Design the ram that pushes a cutting blade down with 198 kN, from oil at 700 bar. 600 a year. Heights are above the blade's top edge, with the ram fully up.

The cylinder has a 60 mm bore whose roof is at 147 mm, with a 2.5 mm corner radius. Below it the head guides the ram in a 42 mm bore, which ends upward in a flat seat at 39 mm. A return spring, 47.9 mm inside and 58.5 mm outside, stands on that seat and is 91 mm long when the ram is up. The stroke is 48 mm and must end on the ram, not on the spring; the pump may still be at full pressure then.

The seal is a 60 × 50 × 6 mm cup with a 1.5 mm backup ring. The blade is 9 mm thick and hangs on a 13.9 mm pin, 14.5 mm below its top, with a 21 × 5 mm head and a clip. Plates 47.6 mm apart enclose that end.

One piece of 42CrMo4 carries piston, rod and blade. Piston and rod are turned in one chucking so that they run true, then the part is slotted, toughened and ground.

The blade sits in a 9.2 mm slot and is pushed by the slot's floor: 198 kN on about 9 × 40 mm is 550 MPa, which is why the steel is toughened. The pin only lifts the blade.

A shoulder of 47.5 mm diameter starts at 87 mm, so it lands on the head's seat after 48 mm. It just fits inside the spring. Its ring of 387 mm² takes about 510 MPa if pumping goes on.

The piston fills the room from the spring, at 130 mm, to the roof. Its top edge has a 2.5 mm chamfer to clear the bore's rounded corner, and an 8 mm groove holds seal and backup ring.

Round the slot the ram is 40 mm across, with a recess for the pin's head and a flat for its clip, so nothing reaches the plates.

The model, in CadQuery:

```python
"""Ram."""

import cadquery as cq

BLADE_T = 9
BLADE_TOP = 200
STROKE = 48
BLADE_PIN_D, BLADE_PIN_DROP, BLADE_PIN_HEAD, BLADE_PIN_HEAD_H = 14, 14.5, 21, 5
HEAD_Z = 210
SPRING_SEAT_H = 29
COLLAR_FLOOR_H = 51
SHIM_T = 1
CYLINDER_Z = HEAD_Z + COLLAR_FLOOR_H + SHIM_T
BORE = 60
BORE_DEPTH = 85
RUN_OUT_L = 3.5
ROOF_R = 2.5
ROD_D, FORK_D, FORK_L, FORK_SLOT = 42, 40, 27.5, BLADE_T + 0.2
FORK_FLAT, PISTON_H, STOP_D, ROD_PLAY, PISTON_PLAY = 17, 17, 47.5, 0.08, 0.1
RAM_H = CYLINDER_Z + BORE_DEPTH - BLADE_TOP
STOP_H = HEAD_Z + SPRING_SEAT_H + STROKE - BLADE_TOP
CUP_GROOVE = (50, RAM_H - RUN_OUT_L - 8, 8)

FORK_R = FORK_D / 2
ROD_R = (ROD_D - ROD_PLAY) / 2
STOP_R = STOP_D / 2
PISTON_R = (BORE - PISTON_PLAY) / 2

RAM = [
    (0, -FORK_L),
    (FORK_R - 0.5, -FORK_L),
    (FORK_R, -FORK_L + 0.5),
    (FORK_R, 0),
    (ROD_R - 0.5, 0),
    (ROD_R, 0.5),
    (ROD_R, STOP_H),
    (STOP_R, STOP_H),
    (STOP_R, RAM_H - PISTON_H),
    (PISTON_R - 0.5, RAM_H - PISTON_H),
    (PISTON_R, RAM_H - PISTON_H + 0.5),
    (PISTON_R, RAM_H - ROOF_R),
    (PISTON_R - ROOF_R, RAM_H),
    (0, RAM_H),
]

part = cq.Workplane("XZ").polyline(RAM).close().revolve(360, (0, 0, 0), (0, 1, 0))

groove_root, groove_z, groove_width = CUP_GROOVE
part = part.cut(
    cq.Workplane("XY", origin=(0, 0, groove_z)).circle(BORE / 2).circle(groove_root / 2).extrude(groove_width)
)

# the blade's slot, and a flat for the pin's clip
part = part.cut(
    cq.Workplane("XY", origin=(0, 0, -FORK_L))
    .pushPoints([(0, 0), (0, FORK_FLAT + FORK_SLOT / 2)])
    .rect(BORE, FORK_SLOT)
    .extrude(FORK_L)
)

pin_plane = cq.Workplane("XZ", origin=(0, -FORK_D / 2, -BLADE_PIN_DROP))
part = part.cut(pin_plane.circle((BLADE_PIN_HEAD + 1) / 2).extrude(-BLADE_PIN_HEAD_H))
part = part.cut(pin_plane.circle(BLADE_PIN_D / 2).extrude(-FORK_D))

result = part
```
